A robot's removable box holds 0.3 l of mop water next to its dust bin. The water side needs a permanent, watertight top with a filling hole. The origin is on the floor under the robot's centre, with y aft.

The clear ABS box has its rim at z 60.4, and 1.8 mm walls. Inside, the tank is bounded by x 83.2, y 25.8 and a rear arc of radius 159.8. Beyond y 129.2 its inner side is x 24.8. The partition's wet face runs at x 31.8 up to y 46.4, slopes to x 22.8 at y 64.4, and goes straight on. The bin's own lid ends 0.4 mm past the partition's dry face.

The box slides under an edge at z 63. The filling plug is soft, with a cap of 20 × 1.6 mm, a 14.7 mm neck and a bead 1.9 mm below the cap. Put it near x 58, y 110. Yearly need: 100,000.

A lid that never opens can be welded, and a weld wants the same plastic on both sides, so this is clear ABS like the box. The water level stays visible too.

The plate is 1.8 mm thick and ends at z 62.2, 0.8 mm under the edge that the box slides beneath. A rim 2.8 mm deep and 1.25 mm thick drops inside the walls with 0.15 mm of play, and places the lid for welding. A flat plate on flat walls gives an ultrasonic weld nothing to melt first, and such a weld can't be trusted to hold water. So a ridge runs all round under the plate, 0.4 mm high and 0.8 mm wide at its root, along the middle of the land, which is 1.2 mm wide on the partition and 1.8 mm elsewhere. Along the partition the plate stops 0.2 mm short of the bin's lid, so that one lifts freely.

The plug's cap sits in a 20.4 mm recess, 0.2 mm below the top, where nothing can catch it. The gap round the cap is only 0.2 mm, too narrow for the fingernail that must pull the plug to fill the tank. So there is a notch aft of the plug, 12 mm wide and 0.8 mm deeper than the recess, from 1.5 mm under the cap's edge to 6 mm outside the recess. Between notch and hole the cap still has 1.5 mm to lie on. A disc 24 mm across under the plate carries the 14 mm hole. It is 1.8 mm thick, so the plug's bead snaps beneath it. Aft it reaches 1.8 mm past the notch and closes it with a floor 1 mm thick. The lid moulds without slides.

CAD program (CadQuery, mm):

```python
"""Tank lid."""

from math import hypot, radians, tan
import cadquery as cq

DRAFT = 0.6
BOX_X = 85
BOX_FRONT = 24
BOX_R = 161.6
BOX_Z1 = 60.4
BOX_WALL = 1.8
DIVIDER = [(30, 46), (21, 64)]  # its two bends; it leaves 0.37 l for the dust bin with its filter, and 0.31 l for water
NICHE_X = 23
NICHE_Y = 131
FILL_AT = (58, 110)


def prism(points, height):
    """A prism on the box's top, through corners (x, y)."""
    return cq.Workplane("XY", origin=(0, 0, BOX_Z1)).polyline(points).close().extrude(height)


def rounded(body, r, corners):
    """The prism with its upright edges nearest to the corners (x, y) rounded."""
    uprights = body.edges("|Z").vals()
    edges = [min(uprights, key=lambda e: hypot(e.Center().x - x, e.Center().y - y)) for x, y in corners]
    return body.newObject(edges).fillet(r)


def box_plan(height, inset=0.0):
    """The box's plan on the water tank's half."""
    i = inset
    front, niche = (BOX_X - i, BOX_FRONT + i), (NICHE_X + i, NICHE_Y - i)
    body = prism([(0, BOX_FRONT + i), front, (BOX_X - i, 200), (NICHE_X + i, 200), niche, (0, NICHE_Y - i)], height)
    body = rounded(body, max(4 - i, 0.5), [front])
    body = rounded(body, 1 + i, [niche])
    return body.intersect(cq.Workplane("XY", origin=(0, 0, BOX_Z1)).circle(BOX_R - i).extrude(height))


def box_outside(height, inset=0.0):
    return rounded(box_plan(height, inset), 3 - inset, [(BOX_X, 137), (NICHE_X, 160)])


def tank_side(height, inset=0.0):
    """All that lies more than inset beyond the dust bin's face of the divider."""
    (x0, y0), (x1, y1) = ((x + inset, y + 0.22 * inset) for x, y in DIVIDER)
    return prism([(x0, 0), (200, 0), (200, 220), (x1, 220), (x1, y1), (x0, y0)], height)


def tank_room(height, inset=0.0):
    """The water tank, in plan."""
    room = box_plan(height, BOX_WALL + inset).intersect(tank_side(height, BOX_WALL + inset))
    corners = [(DIVIDER[0][0], BOX_FRONT), (BOX_X, 137), (NICHE_X, 160), (DIVIDER[1][0], NICHE_Y - 3)]
    return rounded(room, max(1.6 - inset, 0.5), corners)


def weld_ridge():
    """It melts first in the weld. It follows the middle of the land, and narrows from 0.8 at its root to a blunt tip."""
    height = 0.4
    slope = height * tan(radians(40))

    def sloped(plan, root, tip):
        upper, lower = (plan(height, inset).faces("<Z").wires().val() for inset in (root, tip))
        return cq.Workplane(obj=cq.Solid.makeLoft([upper, lower.moved(cq.Location((0, 0, -height)))], True))

    def inside(root, tip):
        return sloped(box_outside, 0.9 + root, 0.9 + tip).intersect(sloped(tank_side, 1.2 + root, 1.2 + tip))

    return inside(-0.4, -0.4 + slope).cut(inside(0.4, 0.4 - slope))


def nail_notch(grown=0.0):
    """Room for a fingernail aft of the filling plug, from 1.5 under its cap's edge."""
    x, y = FILL_AT
    return (
        cq.Sketch()
        .push([(x, y + (8.5 + 16.2) / 2)])
        .rect(12 + 2 * grown, 16.2 - 8.5 + 2 * grown)
        .reset()
        .vertices()
        .fillet(1)
    )


lid = box_outside(BOX_WALL).intersect(tank_side(BOX_WALL, 0.6))
lid = lid.union(weld_ridge())
lid = lid.union(tank_room(-2.8, 0.15).cut(tank_room(-2.8, 1.4)))

underside = cq.Workplane("XY", origin=(0, 0, BOX_Z1))
lid = lid.union(underside.center(*FILL_AT).circle(12).extrude(-1.8))
lid = lid.union(
    cq.Workplane("XY", origin=(0, 0, BOX_Z1)).placeSketch(nail_notch(1.8)).extrude(-1.8)
)  # it also closes the notch from below

lid = (
    lid.copyWorkplane(cq.Workplane("XY", origin=(0, 0, BOX_Z1 + BOX_WALL)))
    .pushPoints([FILL_AT])
    .cboreHole(14, 20.4, BOX_WALL)
)
lid = (
    lid.copyWorkplane(cq.Workplane("XY", origin=(0, 0, BOX_Z1 + BOX_WALL)))
    .placeSketch(nail_notch())
    .cutBlind(-(BOX_WALL + 0.8), taper=DRAFT)
)

result = lid
```
